- Inner side plate of the left knee of a powered walking trainer. It carries the knee's driving moment into the shank.
- Datum: the knee axis, and the plane of the shank's inner face.
- Shank: a 50 × 25 steel tube, 25 mm fore and aft, that begins 24 mm below the axis. Two M8 bolts cross it 33 and 58 mm below the axis.
- Knee pin: 12 mm. The thigh's bushed end turns beside the plate and stands 1.8 mm inboard of the datum plane.
- Lug: a 20 mm sleeve on an M8 screw, 54 mm ahead of the axis and 12 above. The drive link on it runs 5 mm outboard of the datum plane with up to 6.8 kN.
- The user's calf is on the inboard side.
- 300 each year.

The link's 6.8 kN acts up to 55 mm from the knee, so this plate passes up to 375 N m to the shank. Bolts in clearance holes would let that moment rock, so the plate is also welded to the tube. S235 and S355 both suit the weld.

It is cut from 10 mm plate. Above the shank its outer face is milled back by 2 mm, to clear the thigh's bush, which stands 1.8 mm proud. That leaves 8 mm. Level with the shank's top the plate is about 63 mm wide, and bending and pull together give about 85 MPa. The link also pulls 11 mm outboard of the middle of these 8 mm. That moment of 75 N m bends the plate sideways and adds about 110 MPa, which makes 195 in all. S235 yields at 235, too near for a plate that bears a user, so the plate must be cut from S355, which leaves a factor of 1.8.

The outline wraps the lug, the knee pin and the lower bolt in one convex shape. The lug's sleeve stands in a 20 mm seat bored 3 mm deep, so the seat takes the link's side force and the screw doesn't. The screw's head is countersunk into the calf's side. The knee hole is 12.1 mm, and the two bolt holes are 8.5.

CAD program (build123d, mm):

```python
"""Left knee plate. Welded to the shank; above the shank its face is milled back to clear the thigh.

x = 0 is the calf's side and x = 10 the plane of the shank's inner face; y runs rearward and z up from the knee axis.
"""

import math
from build123d import *

CLEAR = {3: 3.4, 4: 4.5, 5: 5.5, 6: 6.6, 8: 9, 10: 11}  # ISO 273 medium
SINK = 2.24  # ISO 10642 head, times the thread
EDGE_BREAK = 0.3
CLOSE_M8 = 8.5
KNEE = Vector(0, 245, 620)
LUG_PIN = KNEE + Vector(0, -54, 12)
PIN_D = 12
LARGE_PIN_D = 20
KNEE_HOLE = PIN_D + 0.1
LINK_EYE = 18
KNEE_T, PACKER_T, KNEE_BOLTS = 8, 2, (-33, -58)
KNEE_PLATE_LOW = -72
LUG_SEAT = 3  # the sleeve stands in a bored seat of the knee plate
SHANK_Z = (-405, -24)
HIGH = (Align.CENTER, Align.CENTER, Align.MAX)


def facing(at, way, across=None):
    """The place whose z axis points the given way."""
    return Location(Plane(origin=at, z_dir=way, x_dir=across))


def hull(*circles):
    """The outline that wraps circles (u, v, radius), given anticlockwise."""
    with BuildSketch() as outline:
        touching = []
        for (u0, v0, r0), (u1, v1, r1) in zip(circles, circles[1:] + circles[:1]):
            out = math.atan2(v1 - v0, u1 - u0) - math.acos((r0 - r1) / math.hypot(u1 - u0, v1 - v0))
            touching += [(u + r * math.cos(out), v + r * math.sin(out)) for u, v, r in ((u0, v0, r0), (u1, v1, r1))]
        Polygon(*touching, align=None)
        for u, v, r in circles:
            with Locations((u, v)):
                Circle(r)
    return outline.sketch


def holes(points, diameter):
    """Round holes in the sketch that is open."""
    with Locations(*points):
        Circle(diameter / 2, mode=Mode.SUBTRACT)


def bores(places, diameter, depth):
    """Holes in the part that is open, from each place down its z axis."""
    with Locations(*places):
        Cylinder(diameter / 2, depth, align=HIGH, mode=Mode.SUBTRACT)


def sunk(places, thread, depth):
    with Locations(*places):
        CounterSinkHole(CLEAR[thread] / 2, SINK * thread / 2, depth, counter_sink_angle=90)


def knee_holes():
    holes([(0, 0)], KNEE_HOLE)
    holes([(0, z) for z in KNEE_BOLTS], CLOSE_M8)


lug = LUG_PIN - KNEE
with BuildPart() as plate:
    with BuildSketch(Plane.YZ):
        add(hull((0, 0, 18), (-18, 18, 19), (lug.Y, lug.Z, LINK_EYE), (0, KNEE_PLATE_LOW + 14, 14)))
        knee_holes()
    extrude(amount=KNEE_T + PACKER_T)
    with Locations((KNEE_T, 0, SHANK_Z[1])):
        Box(PACKER_T, 4 * lug.length, 2 * lug.length, align=(Align.MIN, Align.CENTER, Align.MIN), mode=Mode.SUBTRACT)
    bores([facing((KNEE_T, lug.Y, lug.Z), (1, 0, 0))], LARGE_PIN_D, LUG_SEAT)
    chamfer(plate.edges(Select.LAST).filter_by(GeomType.CIRCLE).sort_by(Axis.X)[-1], EDGE_BREAK)
    sunk([facing((0, lug.Y, lug.Z), (-1, 0, 0))], 8, KNEE_T)

result = plate.part
```
